Turning this screw sets the dose of a hand-held dispenser. Heights are from the underside of the frame's lower shelf.

- Nut, M9 × 0.4, 9.2 mm long, kept from turning: its top moves between 0 and −5.2 mm. Clockwise from above must lower it.
- Lower shelf, 0 to 3 mm: 9.2 mm bore.
- Fine dial, 3.05 to 8.95 mm: turns with the screw, by flats 9.24 mm apart.
- Two number dials, up to 20.25 mm: 10.2 mm bores, running free.
- Upper shelf, 21.5 to 25 mm: 10.2 mm bore. Inside it an 8.5 × 1 mm O-ring gives friction; below it a DIN 6799 size 8 clip holds the screw.
- Drive fork, 25.15 to 34 mm: 9.92 mm bore, pressed on.
- A 6 mm tube slides through the middle.
- The screw goes in from above. Hand torque against the stops: 0.5 N·m, giving about 300 N of thrust.
- 10,000 a year, 4 to 40 °C.

A tube runs through the screw and the dials run round it, so it is a sleeve: 6.3 mm bore, 10 mm outside, 43 mm long. Free-cutting 303 stainless suits the fine thread. Bore, thread, journals and grooves are turned in one chucking and so run true to each other.

Clockwise must lower the nut, which makes the thread left-hand. It is 8 mm long, and behind its chamfer about 3.4 mm stay engaged at the nut's lowest point. Above it a relief 8.3 mm in diameter lets the nut rise to the shelf. The lower end is only 9 mm thick, so it passes the fine dial and the lower shelf from above. Two milled flats, 9.2 mm apart, then drive that dial and end just inside the lower number dial.

The O-ring's groove leaves 0.85 mm for a 1 mm cord, and this squeeze holds the setting. The clip's groove is the thinnest section, 8 mm over the bore: 300 N on 19 mm² is 16 MPa.

CAD program (build123d, mm):

```python
"""Adjusting screw. Z = 0 is its lower end, 9 mm below the lower shelf's underside.

The heights among the constants are above the dispenser's nozzle tip; that underside is at 250.5.
"""

from build123d import *

LOWER = (250.5, 253.5)
UPPER = (272, 275.5)
SPINDLE_Z, SPINDLE_TOP, SPINDLE_D, SPINDLE_BORE = 241.5, 284.5, 10, 6.3
THREAD_D, THREAD_L, FLATS, CLIP_D, FRICTION_D = 9, 8, 9.2, 8, 8.5
FRICTION_Z = 273.8
DIAL_Z = LOWER[1] + 0.05
FINE_H = 5
CARRY_H = 0.9
TENS_Z = DIAL_Z + FINE_H + CARRY_H + 0.05
FLATS_Z = (DIAL_Z + 0.4, TENS_Z + 0.1)
CUT = Mode.SUBTRACT


def turned(*points):
    """A solid of revolution about Z from (radius, height) corners."""
    with BuildPart() as solid:
        with BuildSketch(Plane.XZ):
            Polygon(*points, align=None)
        revolve(axis=Axis.Z)
    return solid.part


def block(x, y, z):
    """A box between limits; a single y stands for both sides."""
    y = y if isinstance(y, tuple) else (-y, y)
    return Solid.make_box(x[1] - x[0], y[1] - y[0], z[1] - z[0], Plane((x[0], y[0], z[0])))


def both(solid):
    """A feature and its twin on the other side."""
    return [solid, solid.mirror(Plane.XZ)]


bore, thread, r = SPINDLE_BORE / 2, THREAD_D / 2, SPINDLE_D / 2
seat, shoulder, clip, ring, top = (z - SPINDLE_Z for z in (*FLATS_Z, UPPER[0], FRICTION_Z, SPINDLE_TOP))
with BuildPart() as screw:
    add(turned((bore, 0), (thread - 0.4, 0), (thread, 0.4), (thread, seat), (r, seat + 0.8), (r, top - 0.5), (r - 0.3, top), (bore, top)))
    for d, low, high in (THREAD_D - 0.7, THREAD_L, THREAD_L + 1.2), (CLIP_D, clip - 1.05, clip), (FRICTION_D, ring - 0.7, ring + 0.7):
        add(turned((d / 2, low), (6, low), (6, high), (d / 2, high)), mode=CUT)
    add(both(block((-r, r), (FLATS / 2, 6), (0, shoulder))), mode=CUT)  # two flats key the fine dial

result = screw.part
```
